Front half of a robot's head, which holds a touch display. Datum: the face's centre; x across, y up the face, depth behind it.
- Pane: 272 × 188, 1.5 thick, sides R190, top and bottom R470, corners R72; flush with the face.
- Display: 229 × 149, front at depth 4.5. Its touch glass, 218 × 137, stands forward to the pane. Four ears at (±121, ±25) have front faces at depth 12, for 2.9 mm thread-forming screws, 8 long.
- Rear half: meets this one at depth 16, on a rounded outline 310 wide from y −122 to 108, wall 2.5. M3 screws come from behind at (±126, 48) and (±126, −56), through 8.4 mm sockets with floors at depth 17.
- Camera: front at y −106, depth 10; it looks out 36° below the face's normal and is 72 wide.

Indoors; touched all day; 250 a year.

Eight fixing points, a recess and a curved outside in one piece call for injection moulding in ABS, even at 250 a year. The shell is small and widens steadily from face to seam, so a simple two-part tool frees it.

The front is 4.5 thick. The pane's recess takes 1.5 of that with 0.3 of play round it. The 3 mm left is just the height by which the touch glass stands forward, so glass and pane meet. The window is 219 × 138 at its narrowest, 0.5 clear of the glass.

Four bosses of 6.5 mm rise to depth 12 for the display's ears, with 2.3 pilots. Four of 8 mm rise to depth 17, 1 mm past the seam, so they also locate the rear half. Their 4 mm holes take M3 inserts.

An 80 × 10 slot at y −110 lies where the camera's downward view crosses the wall.

The model, in CadQuery:

```python
"""Face shell."""

import math
import cadquery as cq

SIDES = (1, -1)  # the robot's left (+x), then its right
CORNERS = [(sx, sy) for sy in (-1, 1) for sx in SIDES]
PILOT = {2.9: 2.3, 4.2: 3.4}  # for thread-forming screws in ABS


def sin(degrees):
    return math.sin(math.radians(degrees))


def cos(degrees):
    return math.cos(math.radians(degrees))


def tan(degrees):
    return math.tan(math.radians(degrees))


def grid(x, y, centre=(0, 0)):
    """Four places, x and y to each side of a centre."""
    return [(centre[0] + sx * x, centre[1] + sy * y) for sx, sy in CORNERS]


DRAFT = 1  # on formed and moulded walls
HEAD_FULL = 2.9
FACE_ROWS = [(0, 143, -100, 100), (3, 148, -109, 103.5), (8, 152.5, -116.5, 106.5), (16, 155, -122, 108)]
FACE_ROOM = [(4.5, 146, -107, 101.5), (8, 149.5, -112.5, 103.5), (12, 151.5, -116.5, 105), (16, 152.5, -119, 105.5)]
PARTING = FACE_ROWS[-1][0]
LENS, LENS_T, CHIN_SLOT, CHIN_V = (272, 188), 1.5, (80, 10), -110
DISPLAY, DISPLAY_WINDOW, DISPLAY_SCREWS = (229, 149, 7.5), (219, 138), grid(121, 25)  # 10.1 inch panel
HEAD_SCREWS = grid(126, 52, (0, -4))


def turned(profile):
    """A round body from its half section (radius, z)."""
    return cq.Workplane("XZ").polyline(profile).close().revolve(360, (0, 0, 0), (0, 1, 0))


def pebble(half_w, bottom, top):
    """A section of the head: between an ellipse and a rectangle."""
    full = lambda v: math.copysign(abs(round(v, 9)) ** (2 / HEAD_FULL), v)
    turns = [90 * quarter + a for quarter in (-1, 0, 1, 2) for a in (0, 7, 24, 45, 66, 83)]
    points = [cq.Vector(half_w * full(cos(a)), (top + bottom) / 2 + (top - bottom) / 2 * full(sin(a)), 0) for a in turns]
    edge = cq.Edge.makeSpline(points, periodic=True, parameters=list(range(len(points) + 1)))
    return cq.Wire.assembleEdges([edge])


def lofted(rows):
    sections = [pebble(*size).moved(cq.Location(cq.Vector(0, 0, -depth))) for depth, *size in rows]
    return cq.Workplane(obj=cq.Solid.makeLoft(sections))


DISPLAY_BACK = FACE_ROOM[0][0] + DISPLAY[2]
BOSS_TOP = PARTING + 1


def face_bosses():
    """The bosses inside the face shell, with their blind holes."""
    bosses = cq.Workplane()
    for places, d, top, hole, seat in ((DISPLAY_SCREWS, 6.5, DISPLAY_BACK, PILOT[2.9], 7.6), (HEAD_SCREWS, 8, BOSS_TOP, 4, 6.5)):
        boss = turned([(0, 0), (0, -0.5), (hole / 2 - 0.2, -0.5), (hole / 2, 3.5 - top + seat), (hole / 2, 3.5 - top), (d / 2, 3.5 - top), (d / 2 + (top - 3.5) * tan(DRAFT), 0)])
        for x, y in places:
            bosses = bosses.union(boss.translate((x, y, -3.5)))
    return bosses


def face_openings():
    """The recess for the lens, the display's window and the chin camera's slot."""
    recess = lens_outline(0.3).extrude(LENS_T + 2).translate((0, 0, -LENS_T))
    window = (
        cq.Workplane("XY", origin=(0, 0, -FACE_ROOM[0][0] - 1))
        .placeSketch(cq.Sketch().rect(*DISPLAY_WINDOW).vertices().fillet(8))
        .extrude(5, taper=-DRAFT)
    )
    slot = cq.Workplane("XY", origin=(0, CHIN_V, -11)).slot2D(*CHIN_SLOT).extrude(13, taper=-DRAFT)
    return recess.union(window).union(slot)


def lens_outline(play=0):
    """Four long arcs and four corner arcs."""
    side_r, top_r, corner_r = 190, 470, 72
    side_x, top_y = LENS[0] / 2 - side_r, LENS[1] / 2 - top_r  # centres of the right and upper arcs

    # the corner arc touches both long arcs from inside
    a, b, c = side_r - corner_r, top_r - corner_r, math.hypot(side_x, top_y)
    start = math.atan2(top_y, -side_x) + math.acos((a**2 + c**2 - b**2) / (2 * a * c))
    x, y = side_x + a * math.cos(start), a * math.sin(start)
    end = math.atan2(y - top_y, x)
    r = corner_r + play
    (x1, y1), (xm, ym), (x2, y2) = [(x + r * math.cos(t), y + r * math.sin(t)) for t in (start, (start + end) / 2, end)]

    w, h = LENS[0] / 2 + play, LENS[1] / 2 + play
    return (
        cq.Workplane("XY")
        .moveTo(x1, -y1)
        .threePointArc((w, 0), (x1, y1))
        .threePointArc((xm, ym), (x2, y2))
        .threePointArc((0, h), (-x2, y2))
        .threePointArc((-xm, ym), (-x1, y1))
        .threePointArc((-w, 0), (-x1, -y1))
        .threePointArc((-xm, -ym), (-x2, -y2))
        .threePointArc((0, -h), (x2, -y2))
        .threePointArc((xm, -ym), (x1, -y1))
        .close()
    )


result = lofted(FACE_ROWS).cut(lofted(FACE_ROOM)).union(face_bosses()).cut(face_openings())
```
